- The lower cross member of a hanging frame; a camera head is bolted under its middle.
- Datum: the member's centre. At each end it meets a corner piece 35 mm square, with its shoulder 157.5 mm from the middle. From each shoulder a 30.5 mm square spigot reaches 38 mm inward, with M5 threads in both vertical sides, 13 and 29 mm from the shoulder.
- Head mount: a seat 190 mm long, fitted from below, with cheeks 6 mm high and 35.4 mm apart that stand only within 42 mm of the centre, and with M6 threads on the middle line at 72 and 87 mm each side of centre.
- A safety wire's M5 screw crosses the member level, 52 mm from the middle and 8.5 mm below its axis.
- Load: a head of up to 20 kg, which bends the member with up to 21 N m while the frame brakes.
- Used in rain. 12 a year.

Spigots at both ends call for a square tube: 35 × 35 × 2.5 mm in 6063-T6, sawn to 315 mm. Drawn tube is not accurate enough inside for a spigot, so both ends are broached to 30.6 mm square, 40 mm deep. That leaves 0.1 mm of play and room past the spigot's end.

The head's bolts are the awkward point. Screwed through both walls, they would squeeze the tube. Instead, 11 mm holes in the upper wall let the M6 heads drop through and bear on the lower wall, which has 6.6 mm holes. Rubber plugs then close the upper holes against the rain.

These holes are also the weakest section. There, 21 N m on about 2,470 mm³ gives 8.5 MPa. The side holes for the spigot screws and the safety wire are 5.5 mm, drilled straight across in a jig.

CAD program (build123d, mm):

```python
"""Bottom tube."""

from build123d import *

THREADS = {2.5: (0.45, 2.05, 2.9, 5), 3: (0.5, 2.5, 3.4, 6), 4: (0.7, 3.3, 4.5, 7.5), 5: (0.8, 4.2, 5.5, 9.5), 6: (1, 5, 6.6, 11), 8: (1.25, 6.8, 9, 14)}
TUBE, TUBE_WALL, TUBE_R, UPRIGHT_Y = 35, 2.5, 2, 195
FRAME_BOTTOM = -176
CORNER_Z = FRAME_BOTTOM + TUBE / 2
CORNER_LEG = 37.5
SPIGOT = 30.5
SPIGOT_L = 38
SPIGOT_SCREWS = (13, 29)
SPIGOT_SEAT = (SPIGOT + 0.1, SPIGOT_L + 2)
MOUNT_BOLTS = (-87, -72, 72, 87)
BOND_ON_TUBE = (52, -167)
DOWN = (Align.CENTER, Align.CENTER, Align.MAX)
X, Y, Z = Vector(1, 0, 0), Vector(0, 1, 0), Vector(0, 0, 1)


def at(point, way=Z):
    """The place of a hole or screw whose mouth looks this way."""
    return Location(Plane(origin=point, z_dir=way))


def bore(d, depth):
    Cylinder(d / 2, depth, align=DOWN, mode=Mode.SUBTRACT)


def clear(m, depth, head=0):
    """A screw's clearance hole, with a counterbore as deep as head."""
    bore(THREADS[m][2], depth)
    if head:
        bore(THREADS[m][3], head)


BOTTOM_TUBE_END = UPRIGHT_Y - CORNER_LEG
BOTTOM_TUBE_SCREWS = [side * (BOTTOM_TUBE_END - s) for s in SPIGOT_SCREWS for side in (-1, 1)]


def tube_section(plane):
    with BuildSketch(plane) as section:
        RectangleRounded(TUBE, TUBE, TUBE_R)
        Rectangle(TUBE - 2 * TUBE_WALL, TUBE - 2 * TUBE_WALL, mode=Mode.SUBTRACT)
    return section.sketch


def spigot_seats(*ends):
    with Locations(*ends):
        Box(SPIGOT_SEAT[0], SPIGOT_SEAT[0], SPIGOT_SEAT[1], align=DOWN, mode=Mode.SUBTRACT)


with BuildPart() as tube:
    extrude(tube_section(Plane.XZ), BOTTOM_TUBE_END, both=True)
    spigot_seats(*[Location(Plane(end * BOTTOM_TUBE_END, X, end)) for end in (Y, -Y)])
    with Locations(*[at((TUBE / 2, y, 0), X) for y in BOTTOM_TUBE_SCREWS], at((TUBE / 2, BOND_ON_TUBE[0], BOND_ON_TUBE[1] - CORNER_Z), X)):
        clear(5, TUBE)
    with Locations(*[(0, y, TUBE / 2) for y in MOUNT_BOLTS]):
        clear(6, TUBE, TUBE_WALL)  # the heads pass the upper wall and bear on the lower one

result = tube.part
```
